- The fixed core of a drone's outrunner motor: it holds the wound stator and both shaft bearings on the pod.
- Datum: the pod's flat top, z = 0, on the rotor's axis.
- Pod: a centring recess 22 mm in diameter and 1.5 mm deep. Four M3 screws on a 28 mm circle come from below and reach 7 mm above the datum.
- Stator: bore 36 mm, from z = 4 to 19.
- Bearings 8 x 19 x 6 mm at z = 0 to 6 and 13 to 19. A wave washer under the upper one needs 1 mm, and a spacer, 11 mm in diameter, joins the inner rings.
- The phase leads' hole begins 20.5 mm from the axis.
- Loads: the shaft pulls up with 60 N on the lower bearing; stator torque peaks at 1.8 N m.
- The winding's heat must pass to the pod.
- 2,000 a year.

Stator, bearings and pod must share one axis, or the rotor's small air gap closes on one side. A turned part gives that, and 6061-T6 carries the winding's heat down to the pod.

A 40 mm foot, 4 mm high, sets the stator's height and stays clear of the phase leads. Above it a 35.94 mm barrel leaves a thin gap for adhesive. 1.8 N m at 18 mm radius is 100 N on 1,700 mm² of bond, which is very little. A 1.2 mm pilot centres the foot in the pod.

The lower bearing is pressed in from below against a shoulder, because the rotor pulls upward. The upper seat is 19.02 mm, so that bearing can slide on its wave washer and preload both.

Four blind M3 threads, 8 mm deep, take the screws. Four 5 mm bores between them remove about 4 g. Seats and threads are masked when it is anodised.

CAD program (CadQuery, mm):

```python
"""Stator carrier."""

import math
import cadquery as cq

PITCH = {2.5: 0.45, 3: 0.5, 4: 0.7, 5: 0.8}
LEAD_IN = 0.5
POD_PILOT_D = 22
STATOR_BORE = 36
STACK_Z = 4
STACK_H = 15
CARRIER_D, CARRIER_PILOT, CARRIER_WAIST, MOTOR_PCD, CARRIER_TAP, CARRIER_VENT = 40, 1.2, 16, 28, 7, 5
BEARING_D = 19
BEARING_W = 6
BEARING_PRESS = 0.01
BEARING_FLOAT = 0.02
WAVE_GAP = 1
CARRIER_H = STACK_Z + STACK_H


def sin(angle):
    return math.sin(math.radians(angle))


def cos(angle):
    return math.cos(math.radians(angle))


def circle_of(diameter, count, start=0):
    return [(diameter / 2 * cos(start + 360 * k / count), diameter / 2 * sin(start + 360 * k / count)) for k in range(count)]


MOTOR_HOLES = circle_of(MOTOR_PCD, 4, 45)


def tapped(body, points, d, depth):
    """Blind threads, drilled three pitches deeper."""
    return (
        body.pushPoints(points).hole(d, depth)
        .pushPoints(points).hole(d - PITCH[d], depth + 3 * PITCH[d])
    )


CARRIER_OUTSIDE = [(STATOR_BORE / 2 - 0.03 - LEAD_IN, CARRIER_H), (STATOR_BORE / 2 - 0.03, CARRIER_H - LEAD_IN), (STATOR_BORE / 2 - 0.03, STACK_Z), (CARRIER_D / 2, STACK_Z), (CARRIER_D / 2, 0),
                   (POD_PILOT_D / 2 - 0.03, 0), (POD_PILOT_D / 2 - 0.03, 0.3 - CARRIER_PILOT), (POD_PILOT_D / 2 - 0.33, -CARRIER_PILOT)]
SEAT_R, FLOAT_R, WAVE_Z = (BEARING_D - BEARING_PRESS) / 2, (BEARING_D + BEARING_FLOAT) / 2, CARRIER_H - BEARING_W - WAVE_GAP
CARRIER_INSIDE = [(SEAT_R + 0.3, -CARRIER_PILOT), (SEAT_R, 0.3 - CARRIER_PILOT), (SEAT_R, BEARING_W), (CARRIER_WAIST / 2, BEARING_W),
                  (CARRIER_WAIST / 2, WAVE_Z), (FLOAT_R, WAVE_Z), (FLOAT_R, CARRIER_H - 0.3), (FLOAT_R + 0.3, CARRIER_H)]
CARRIER_VENTS = circle_of(MOTOR_PCD, 4)

UNDERSIDE = cq.Workplane(cq.Plane(origin=(0, 0, 0), xDir=(1, 0, 0), normal=(0, 0, -1)))
TOP = cq.Workplane("XY", origin=(0, 0, CARRIER_H))

carrier = (
    cq.Workplane("XZ")
    .polyline(CARRIER_OUTSIDE + CARRIER_INSIDE)
    .close()
    .revolve(360, (0, 0, 0), (0, 1, 0))
)
carrier = tapped(carrier.copyWorkplane(UNDERSIDE), MOTOR_HOLES, 3, CARRIER_TAP + 1)
carrier = carrier.copyWorkplane(TOP).pushPoints(CARRIER_VENTS).hole(CARRIER_VENT, CARRIER_H)

result = carrier
```
